We need an upright plate for the outside of each tower's foot, 4,500 a year. It holds the tower upright and ties it to the deck and to a foot plate. Take the middle of its bottom edge, on the table, as datum: x across, z up.

- Tower: 20 x 20, centred on x = 0. Its face is 6 mm behind the plate, bridged by spacers. Two M4 screws go into it at z = 22 and 68, each with a 12 mm washer and about 870 N of clamping force.
- Deck: 8 thick, underside at z = 52. It has a slot 16.2 x 8.2 at x = 0, and M3 screws come down through it at x = ±14.5.
- Foot plate: 8 thick (7.7 to 8.1 as measured), underside at z = 3.5, with a 12 wide tab at x = 0. M3 screws enter its edge at x = ±12, z = 7.5.

Indoor use.

The upper tower screw lies above the deck and the lower one below it, so the plate has to pass through the deck. I cut it from 8 mm acrylic by laser: 42 mm wide up to the deck, then a 16 mm tongue up to z = 76. The tongue takes the 12 mm washer with 2 mm to spare on each side and over the deck. The shoulders at z = 52 bear on the deck's underside. Acrylic sheet can vary by more than the 0.2 mm of play in the slots, so the sheets are measured, and only those of 7.7 to 8.1 mm are cut.

Under the washer the pressure is 870 / 97 = 9 MPa, which acrylic carries.

The deck's screws pull on M3 nuts trapped in T-shaped slots in the shoulders, so no thread is cut in plastic. At 42 mm width, 3.6 mm of acrylic remains beside each nut. The foot plate's tab gets a 12.2 x 8.2 mm slot, with a 3.4 mm screw hole on each side.

CAD program (build123d, mm):

```python
"""End plate, drawn flat: y is the brief's z, and z runs through the thickness."""

from build123d import *

PLATE = 8
PLAY = 0.2  # of a tab in its slot
M3_CLEAR = 3.4
M4_CLEAR = 4.5
NUT_SLOT_W, NUT_POCKET = 3.2, (5.7, 2.6)
NUT_SEAT, NUT_SLOT_DEPTH = 4, 10.5  # from the plate's edge
DECK_TOP = 60
DECK_UNDER = DECK_TOP - PLATE
TAB = 12
END_PLATE_W = 42
END_PLATE_SCREW = 14.5
TONGUE_W, TONGUE_TOP = 16, 76
TOWER_SCREW_Z = (22, 68)
FOOT_Z = 3.5
FOOT_SCREW = 12


def nut_slot(seat=NUT_SEAT, depth=NUT_SLOT_DEPTH):
    """Slot for an M3 screw and its trapped nut, running down from a plate's edge."""
    with BuildSketch() as slot:
        Rectangle(NUT_SLOT_W, 2 * depth)
        Rectangle(2 * NUT_SLOT_W, 2 * depth, align=(Align.CENTER, Align.MIN), mode=Mode.SUBTRACT)
        with Locations((0, -seat)):
            Rectangle(*NUT_POCKET, align=(Align.CENTER, Align.MAX))
    return slot.sketch


def both(x, y):
    return [(-x, y), (x, y)]


with BuildPart() as plate:
    with BuildSketch() as outline:
        Rectangle(END_PLATE_W, DECK_UNDER, align=(Align.CENTER, Align.MIN))
        Rectangle(TONGUE_W, TONGUE_TOP, align=(Align.CENTER, Align.MIN))
        rows = outline.vertices().group_by(Axis.Y)
        fillet(rows[0] + rows[-1], 3)
        with Locations((0, FOOT_Z + PLATE / 2)):
            Rectangle(TAB + PLAY, PLATE + PLAY, mode=Mode.SUBTRACT)
        with Locations(*both(FOOT_SCREW, FOOT_Z + PLATE / 2)):
            Circle(M3_CLEAR / 2, mode=Mode.SUBTRACT)
        with Locations(*[(0, z) for z in TOWER_SCREW_Z]):
            Circle(M4_CLEAR / 2, mode=Mode.SUBTRACT)
        with Locations(*both(END_PLATE_SCREW, DECK_UNDER)):
            add(nut_slot(), mode=Mode.SUBTRACT)
    extrude(amount=PLATE)

result = plate.part
```
